Positions are from the inner end, in mm.
- Carries an underwater thruster's propeller and joins it to a magnetic coupling disc.
- Disc: blind bore 8.03. An M4 screw draws the axle onto its floor, and an M4 set screw presses on the axle at 5.
- A steel cap, bore 8.05, is bonded on from 8.5 to 11.
- Plastic bush, bore 8.1, lubricated by water: from 13 to 33.6.
- Propeller: plastic hub, bore 8.2, from 36.6 to 58.6. A slot in its inner face takes a 3 mm cross pin at 39.1.
- End cap: a plastic cone on the hub's outer face with an M6 thread 19 deep. It holds the propeller on, and its M3 set screw points at the axis at 61.9.
- Load: 0.9 N m and 90 N of thrust either way in short bursts, up to 3,000 rpm in both directions.
- Sea water and some grit. 120 a year.

An 8 mm bright bar of 316 already has the size and surface that the bush needs, so only the ends and cross features are machined.

At the inner end an M4 thread takes the disc's screw. A flat 0.5 mm deep gives the set screw a seat that cannot slip round. The 3.03 mm pin hole goes right through. Its pin slides in by hand, because the propeller's hub shuts it in. At 0.9 N m each end of the pin carries 900 / 8 = 112 N, or 16 MPa in shear.

The full diameter stops at 58.1 mm, half a millimetre inside the hub. The end cap therefore presses on the propeller and nips it against the pin, and never meets the axle's shoulder.

Beyond that a 4.6 mm neck, 6 mm long, lies under the cap's set screw, which bites there without harming the M6 thread. The neck has 17 mm², so 90 N gives 5 MPa. The thread is 12 mm long, and the whole axle 76.1.

The model, in FreeCAD:

```python
"""Propeller axle. z runs along it toward the propeller, and its inner end lies at z = 9.4."""

import FreeCAD as App
import Part
from FreeCAD import Vector

SHAFT_D = 8
MAGNET_T = 6
MAGNET_SUNK = 1.5
SET_SCREW_Z = -8.5
DISC_FLOOR, END_THREAD = 3.5, 8.5  # the axle stands on the floor of the disc's bore, 3.5 from the disc's far face; its M4 thread is 8.5 deep
WET_GAP = 0.5
CASE_FLOOR = 0.8
FILM = 0.1
WET_Z = WET_GAP + CASE_FLOOR + FILM + MAGNET_T - MAGNET_SUNK
TIP_THREAD = 12
NECK_D = 4.6
NECK_L = 6
PROP_Z = 46
PROP_HUB = 22
DRIVE_PIN_Z = 48.5
COARSE = {2: 0.4, 3: 0.5, 4: 0.7, 5: 0.8, 6: 1.0, 8: 1.25}


def section(*points):
    """The half section of a turned piece: (r, z), or (r, z, chamfer)."""
    corners = []
    for before, point, after in zip(points[-1:] + points[:-1], points, points[1:] + points[:1]):
        here = Vector(point[0], 0, point[1])
        if len(point) > 2:
            for p in (before, after):
                corners.append(here + (Vector(p[0], 0, p[1]) - here).normalize() * point[2])
        else:
            corners.append(here)
    return Part.Face(Part.makePolygon(corners + corners[:1]))


def drill(at, along, d, depth, point=False):
    """A hole from a point on a face; point: it ends in the drill's cone."""
    hole = Part.makeCylinder(d / 2, depth, at, along)
    if point:
        hole = hole.fuse(Part.makeCone(d / 2, 0, 0.3 * d, at + along * depth, along))
    return hole


def tap(at, along, size, depth):
    """A blind thread, with its core hole three pitches deeper."""
    thread = drill(at, along, size, depth)
    core = drill(at, along, size - COARSE[size], depth + 3 * COARSE[size], point=True)
    return thread.fuse(core).removeSplitter()


def flat(z):
    """The seat of a set screw on an 8 mm shaft."""
    return Part.makeBox(2, SHAFT_D, 6, Vector(SHAFT_D / 2 - 0.5, -SHAFT_D / 2, z - 3))


AXLE_END = WET_Z + DISC_FLOOR
AXLE_SHOULDER = PROP_Z + PROP_HUB - 0.5
AXLE_THREAD = (AXLE_SHOULDER + NECK_L, AXLE_SHOULDER + NECK_L + TIP_THREAD)
DRIVE_PIN_HOLE = 3.03  # a 3 m6 pin slides in by hand, and the propeller's hub shuts it in

r = SHAFT_D / 2
axle = section((0, AXLE_END), (r, AXLE_END, 0.4), (r, AXLE_SHOULDER, 0.4), (NECK_D / 2, AXLE_SHOULDER), (NECK_D / 2, AXLE_THREAD[0]), (3, AXLE_THREAD[0]),
               (3, AXLE_THREAD[1], 0.7), (0, AXLE_THREAD[1])).revolve(Vector(0, 0, 0), Vector(0, 0, 1), 360)
axle = axle.cut(flat(WET_Z - SET_SCREW_Z))
axle = axle.cut(tap(Vector(0, 0, AXLE_END), Vector(0, 0, 1), 4, END_THREAD))
axle = axle.cut(drill(Vector(r + 1, 0, DRIVE_PIN_Z), Vector(-1, 0, 0), DRIVE_PIN_HOLE, SHAFT_D + 2))

result = axle.removeSplitter()
Part.show(result)
```
